- Front half of a worm gearbox in a blind drive. Origin: output shaft axis at the case's front face; y up, z backward. The lid's ears hold the gearbox in the housing.
- Shaft bush: 10 mm seat, z 0 to 4, flange in front.
- Gear pins, 3 mm m6, at (0, -16.8) and (-4.55, -32.97). Gear hubs from z 3.2.
- Two 24.8 mm gears: one on the shaft from z 3.4, with a 14.2 recess in front round the bush's boss, and one on the upper pin from z 8.5, behind an 11.2 mm pinion; a 16.1 mm one, from z 2, on the lower, with a 10.6 recess in front round the pin's boss.
- Worm axis: x 6, z 4, along y. Bearings: 8 x 3 at y -42.5 to -39.5; 6 x 2.5 with a 7.2 flange whose upper face is at y -27.5. The worm enters from below.
- Motor face at y -44.7: 8 mm boss, M2.5 screws 8.5 either side of the axis in z.
- Lid joint at z 6.5, M2.5 screws at (±12.4, 11.2), (-14, -39), (13.3, -36.5).
- Chain load on the shaft: 93 N at a stall; worm thrust 21 N.
- Greased. 100,000 a year.

The worm's two seats and the motor's boss must line up, so all three belong to this half and none is split by the joint. The motor flange and the ring round the 8 mm bore therefore stand up past the joint plane. A small pedestal carries the tip bearing, and its flange rests there against the upward thrust.

Die-cast zinc gives thin walls, 1.2 with a 1.4 floor, and holds press fits and M2.5 threads without inserts. One slide forms the motor's face. All seats are then drilled and reamed in one jig, those of shaft and pins to a position of 0.045, the worm's two in line.

The bush seat continues into a boss with about 1.4 of wall. The pins press into 2.98 holes, 3 long, in 6 mm bosses that end 0.2 short of the gears. Walls keep about 0.5 from the shaft's gear.

The flange is 3.3 thick at the joint and thins by 0.6° of draft.

The part in build123d (millimetres):

```python
"""Gear case. X and Y start at the output shaft's axis; the case's front face, z 0 in the brief, lies at Z 18 here."""

import functools
import math
from build123d import *

SIDES = (-1, 1)
WIDTH = 43
RADIUS = WIDTH / 2
DRAFT = 0.6
DECK = 16
LEAD_IN = 0.3  # chamfer at the mouth of a close fit
SCREW_D = 2.5
SCREW_CLEAR = 2.9
MODULE = 0.6
PINION_TEETH = 16
GEAR_TEETH = 40
CENTRES = MODULE * (PINION_TEETH + GEAR_TEETH) / 2
WORM_CENTRES = 10.55
MOTOR_X, MOTOR_DEPTH = 6, 22
LAY_AT = (0, -CENTRES)
WORM_WHEEL_AT = (MOTOR_X - WORM_CENTRES, -CENTRES - math.sqrt(CENTRES**2 - (MOTOR_X - WORM_CENTRES) ** 2))
PINS = (LAY_AT, WORM_WHEEL_AT)
PIN_PRESS = 2.98
GEAR_FRONT = 21.4
HUB_BEARING = (4, 8, 3, 5)
TIP_BEARING = (3, 6, 2.5, 3.9)
CASE_FACE = 18
CASE_SPLIT = 24.5
CASE_WALL, CASE_FLOOR, CAST_DRAFT, CORE_DRAFT, CAST_R = 1.2, 1.4, 1.2, 2, 0.5
GEAR_ROOM, WORM_WHEEL_ROOM, PINION_ROOM, WORM_ROOM, WORM_ROOM_END = 13, 8.7, 6.1, 4.25, -27.5
PEDESTAL_R, PEDESTAL_T, TIP_SEAT_RUN_OUT, TIP_LEAD_IN = 4, 2.1, 2.4, 0.15  # carries the worm's tip
MOTOR_FACE, FLANGE_T, FLANGE_HALF, FLANGE_REACH = -44.7, 3.3, 5.9, 11.8
EAR_W = 5
PIN_BOSS = 6
BUSH_WALL = 1.4
WORM_ROOM_START = MOTOR_FACE + FLANGE_T + 2.3  # the lid ends short of the motor screw's head
LID_SCREWS = ((-12.4, 11.2), (12.4, 11.2), (-14, -39), (13.3, -36.5))
FRONT_BUSH_OD = 10
FRONT_BUSH_L = 6
FLANGE_CHAMFER = 0.5
END_PLAY = 0.2  # on each side of the shaft and of each gear
PIN_SEAT = GEAR_FRONT - 2 * END_PLAY
CORED = 0.5
MOTOR_SCREWS = 8.5
MOTOR_PILOT = HUB_BEARING[1]


def slope(degrees):
    return math.tan(math.radians(degrees))


def depth(z):
    return Plane.XY.offset(z)


def flange_at(z):
    """Thickness of the drafted motor flange."""
    return FLANGE_T - abs(z - CASE_SPLIT) * slope(DRAFT)


def tapered(sketch, start, end, draft):
    """A sketch extruded from one depth to another, narrowing on the way."""
    prism = extrude(sketch, abs(end - start), taper=draft, mode=Mode.PRIVATE)
    return Pos(Z=start) * (prism if end > start else prism.mirror(Plane.XY))


def peg(at, diameter, start, end, draft=0):
    """A round boss or core pin that narrows from its start."""
    with BuildSketch() as section:
        with Locations(at):
            Circle(diameter / 2)
    return tapered(section.sketch, start, end, draft)


def seat(at, diameter, mouth, end, stock=0, lead_in=LEAD_IN):
    """A close-fitting hole with a lead-in at its mouth."""
    lead = mouth + math.copysign(lead_in, end - mouth)
    return peg(at, diameter - stock, mouth, end) + peg(at, diameter + 2 * lead_in, mouth, lead, 45)


def patch(x0, x1, y0, y1, corner=0):
    with BuildSketch() as outline:
        with Locations(((x0 + x1) / 2, (y0 + y1) / 2)):
            Rectangle(abs(x1 - x0), abs(y1 - y0))
        if corner:
            fillet(outline.vertices(), corner)
    return outline.sketch


def outline_of(*corners):
    """A polygon that faces +Z, whichever way round its corners are given."""
    area = sum(x0 * y1 - x1 * y0 for (x0, y0), (x1, y1) in zip(corners, corners[1:] + corners[:1]))
    with BuildSketch() as outline:
        Polygon(*(corners if area > 0 else corners[::-1]), align=None)
    return outline.sketch


def across(x0, x1, *corners):
    """A section of heights and depths that runs across between two values of X."""
    return extrude(Plane.YZ.offset(min(x0, x1)) * outline_of(*corners), abs(x1 - x0), mode=Mode.PRIVATE)


def lengthwise(y0, y1, *corners):
    """A section of widths and depths that runs up between two heights."""
    return extrude(Plane.XZ.offset(-y1) * outline_of(*corners), y1 - y0, mode=Mode.PRIVATE)


def gear_room(grow, dome=False):
    """Outline of the room round the gears; under the lid's dome the worm wheel shows only its pinion."""
    with BuildSketch() as room:
        with Locations((0, 0), LAY_AT):
            Circle(GEAR_ROOM + grow)
        with Locations(WORM_WHEEL_AT):
            Circle((PINION_ROOM if dome else WORM_WHEEL_ROOM) + grow)
        if not dome:
            add(patch(MOTOR_X - WORM_ROOM - grow, MOTOR_X + WORM_ROOM + grow, WORM_ROOM_START - 3 * grow, -CENTRES))
        fillet([v for v in room.vertices() if WORM_ROOM_START + 1 < v.Y < 0], 2.2 - grow)
    return room.sketch


def ear(x, y):
    """A screw's lug, which runs into the nearest part of the gearbox's wall."""
    rooms = {(0, 0): GEAR_ROOM, LAY_AT: GEAR_ROOM, WORM_WHEEL_AT: WORM_WHEEL_ROOM, (MOTOR_X, min(y, WORM_ROOM_END)): WORM_ROOM}
    towards = min(rooms, key=lambda centre: math.dist(centre, (x, y)) - rooms[centre])
    way = math.degrees(math.atan2(towards[1] - y, towards[0] - x))
    return Location((x, y), way) * patch(-EAR_W / 2, EAR_W + 1, -EAR_W / 2, EAR_W / 2, 1.6)


WORM_AXIS = Plane((MOTOR_X, 0, MOTOR_DEPTH), x_dir=(1, 0, 0), z_dir=(0, 1, 0))


def worm_tunnel(grow):
    tunnel = peg((0, 0), 2 * (WORM_ROOM - 0.1 + grow), WORM_ROOM_START - 3 * grow, WORM_ROOM_END + grow)
    return WORM_AXIS * (tunnel.fillet(grow, tunnel.edges().group_by(Axis.Z)[-1]) if grow else tunnel)


def pedestal():
    """A round-topped wall across the tunnel's end, tied to the side of the case."""
    floor, inner, wall = CASE_FACE + CASE_FLOOR / 2, MOTOR_X - PEDESTAL_R, MOTOR_X + WORM_ROOM + CASE_WALL / 2
    end, lean = WORM_ROOM_END + PEDESTAL_T, 2 * PEDESTAL_R * slope(CORE_DRAFT)
    with BuildPart() as post:
        add(WORM_AXIS * peg((0, 0), 2 * PEDESTAL_R, WORM_ROOM_END, end))
        split(bisect_by=depth(floor), keep=Keep.TOP)
        add(lengthwise(WORM_ROOM_END, end, (inner - 0.15, floor), (wall, floor), (wall, CASE_SPLIT), (MOTOR_X, CASE_SPLIT), (inner, MOTOR_DEPTH + 0.1)))
        top = MOTOR_DEPTH + PEDESTAL_R
        add(across(0, RADIUS, (WORM_ROOM_END, floor), (end, floor), (end - lean, top), (WORM_ROOM_END + (top - floor) * slope(DRAFT), top)), mode=Mode.INTERSECT)
    return post.part


def motor_flange():
    front, back, top = MOTOR_DEPTH - FLANGE_REACH, MOTOR_DEPTH + FLANGE_REACH, FLANGE_HALF - 0.4
    with BuildPart() as flange:
        with BuildSketch(Plane.XZ.offset(-MOTOR_FACE)) as outline:
            with Locations((MOTOR_X, 0)):
                Polygon((-top, front), (top, front), (FLANGE_HALF, CASE_SPLIT), (top, back), (-top, back), (-FLANGE_HALF, CASE_SPLIT), align=None)
            fillet([v for v in outline.vertices() if abs(v.Y - CASE_SPLIT) > 1], 4)
        extrude(amount=-FLANGE_T)
        with BuildSketch(Plane.YZ):
            Polygon((MOTOR_FACE, front), (MOTOR_FACE + flange_at(front), front), (MOTOR_FACE + FLANGE_T, CASE_SPLIT), (MOTOR_FACE + flange_at(back), back), (MOTOR_FACE, back), align=None)
        extrude(amount=RADIUS, mode=Mode.INTERSECT)
        with BuildSketch(Plane.XZ.offset(-WORM_ROOM_START)):
            with Locations((MOTOR_X, MOTOR_DEPTH)):
                Circle(WORM_ROOM - 0.1 + CASE_WALL)
        extrude(amount=WORM_ROOM_START - MOTOR_FACE)
    return flange.part


def flange_holes(pilot):
    with BuildPart() as holes:
        with BuildSketch(Plane.XZ.offset(-MOTOR_FACE)):
            with Locations((MOTOR_X, MOTOR_DEPTH)):
                Circle(pilot / 2)
        extrude(amount=MOTOR_FACE - WORM_ROOM_START - 0.3)
        with BuildSketch(Plane.XZ.offset(-MOTOR_FACE)):
            with Locations(*[(MOTOR_X, MOTOR_DEPTH + side * MOTOR_SCREWS) for side in SIDES]):
                Circle(SCREW_CLEAR / 2)
        extrude(amount=-FLANGE_T)
    return holes.part


def cast_form(outline, end, draft, radius):
    """A drafted form that starts at the gearbox's joint and ends in a rounded edge."""
    form = tapered(outline, CASE_SPLIT, end, draft)
    return form.fillet(radius, form.faces().sort_by(Axis.Z)[-1 if end > CASE_SPLIT else 0].edges())


def case_room():
    return cast_form(gear_room(0), CASE_FACE + CASE_FLOOR, CORE_DRAFT, CAST_R) + worm_tunnel(0)


@functools.cache
def make_gear_case(machined=True):
    """Front half of the gearbox, with the motor's flange"""
    floor, bush_end = CASE_FACE + CASE_FLOOR, DECK + FRONT_BUSH_L
    with BuildPart() as case:
        add(cast_form(gear_room(CASE_WALL), CASE_FACE, CAST_DRAFT, 2 * CAST_R))
        for at in LID_SCREWS:
            add(tapered(ear(*at), CASE_SPLIT, CASE_FACE, CAST_DRAFT))
        add(worm_tunnel(CASE_WALL))
        split(bisect_by=depth(CASE_SPLIT), keep=Keep.BOTTOM)
        add(motor_flange())
        add(case_room(), mode=Mode.SUBTRACT)
        add(peg((0, 0), FRONT_BUSH_OD + 2 * BUSH_WALL + 0.2, floor, bush_end - 0.2, CORE_DRAFT))
        for at in PINS:
            add(peg(at, PIN_BOSS, floor, PIN_SEAT, CORE_DRAFT))
        add(pedestal())
        add(flange_holes(MOTOR_PILOT if machined else MOTOR_PILOT - CORED), mode=Mode.SUBTRACT)
        if machined:
            add(WORM_AXIS * seat((0, 0), MOTOR_PILOT, MOTOR_FACE, WORM_ROOM_START), mode=Mode.SUBTRACT)
            add(WORM_AXIS * seat((0, 0), TIP_BEARING[1], WORM_ROOM_END, WORM_ROOM_END + PEDESTAL_T + TIP_SEAT_RUN_OUT, lead_in=TIP_LEAD_IN), mode=Mode.SUBTRACT)
            add(seat((0, 0), FRONT_BUSH_OD, CASE_FACE, bush_end, lead_in=FLANGE_CHAMFER), mode=Mode.SUBTRACT)
            for at in PINS:
                add(seat(at, PIN_PRESS, PIN_SEAT, CASE_FACE), mode=Mode.SUBTRACT)
            for at in LID_SCREWS:
                add(peg(at, SCREW_D, CASE_FACE, CASE_SPLIT), mode=Mode.SUBTRACT)
        else:
            add(peg((0, 0), FRONT_BUSH_OD - CORED, bush_end, CASE_FACE, CORE_DRAFT), mode=Mode.SUBTRACT)
    return case.part


result = make_gear_case()
```
